Under each key of a toy piano, and under its mode button, a springy piece closes a switch on the circuit board and pushes the key back up. Heights are from the board's top face.

- Pusher: a flat-ended hollow post, 6 mm across, whose end rests at 5.0 mm and comes down by 1.5 mm.
- The key must be held up without rattle at rest.
- Contact: a bought conductive rubber pill, 4 mm across and 0.6 mm thick, has to bridge two pads directly below the pusher. It must stay clear of them at rest.
- Board: 1.6 mm thick, with two 1.7 mm holes, 12 mm apart, either side of the pads. The piece is fitted by hand and must then stay put without glue.
- The key and the button have their own stops, so this piece sees only the 1.5 mm stroke.
- The mode button also has a skirt round its pusher, 15.6 mm across inside, which comes down to the board. The piece must fit within it.
- Five go in each piano: 500,000 a year.

A part that must spring, carry a contact and hold itself in the board suits silicone, compression moulded with the pill laid in the mould.

The spring is a conical skirt about 0.6 mm thick, between a flat foot 15 mm across and a solid plunger. Free, the plunger's top stands at 5.3 mm, so the pusher preloads it by 0.3 mm and the key does not rattle.

The pill hangs 1.3 mm above the board when free, or 1.0 mm with the preload. It touches after 1.0 mm of the stroke, and the last 0.5 mm squeezes the rubber, which gives contact pressure and covers tolerances.

Two pegs, 2.0 mm across, grip in the 1.7 mm holes. Soft rubber cannot be pushed into a tighter hole, so each peg ends in a tail, 1.3 mm across and 6 mm long. The worker threads it through and pulls the peg in from behind.

The foot's underside has two grooves as vents, 1 mm wide and 0.3 mm deep, from the hollow to the outer edge, one on each side, at right angles to the line of the pegs. The pegs fill their holes, and the plunger takes up about a third of the room under the skirt before the pill touches. Under an unbroken foot, air once driven out could not easily return, and the suction could hold the key down.

The part in FreeCAD (millimetres):

```python
"""Contact dome."""

import FreeCAD as App
import Part
from FreeCAD import Vector

BOARD_T = 1.6
DOME_H = 5
DOME_PRELOAD = 0.3
PILL_GAP = 1.3
PEG_D = 2
PEG_SPAN = 12
PEG_TAIL_D = 1.3
PEG_TAIL_L = 6
PILL_D = 4
PILL_T = 0.6
VENT_W = 1
VENT_H = 0.3


def make_pill():
    return Part.makeCylinder(PILL_D / 2, PILL_T, Vector(0, 0, PILL_GAP))


def revolve_profile(points):
    outline = [Vector(r, 0, z) for r, z in points + points[:1]]
    face = Part.Face(Part.makePolygon(outline))
    return face.revolve(Vector(0, 0, 0), Vector(0, 0, 1), 360)


top, foot, grip = DOME_H + DOME_PRELOAD, PILL_GAP + PILL_T / 2, -BOARD_T - 1

# cuts a groove under the foot on either side, so that air returns under the skirt
vent = Part.makeBox(VENT_W, 16, 2 * VENT_H, Vector(-VENT_W / 2, -8, -VENT_H))

# its thin tail goes through the board first, and pulls the peg in
peg = revolve_profile([
    (0, 0),
    (PEG_D / 2, 0),
    (PEG_D / 2, grip),
    (PEG_TAIL_D / 2, grip - 1.5),
    (PEG_TAIL_D / 2 - 0.1, grip - PEG_TAIL_L),
    (0, grip - PEG_TAIL_L),
])

dome = revolve_profile([
    (4.6, 0),
    (7.5, 0),
    (7.5, 1),
    (5.3, 1),
    (3, 3.9),
    (2.9, top),
    (0, top),
    (0, foot),
    (2.3, foot),
    (2.4, 3.6),
    (4.5, 1),
])
dome = dome.cut(make_pill()).cut(vent)
dome = dome.multiFuse([
    peg.translated(Vector(-PEG_SPAN / 2, 0, 0)),
    peg.translated(Vector(PEG_SPAN / 2, 0, 0)),
])

result = dome.removeSplitter()
Part.show(result)
```
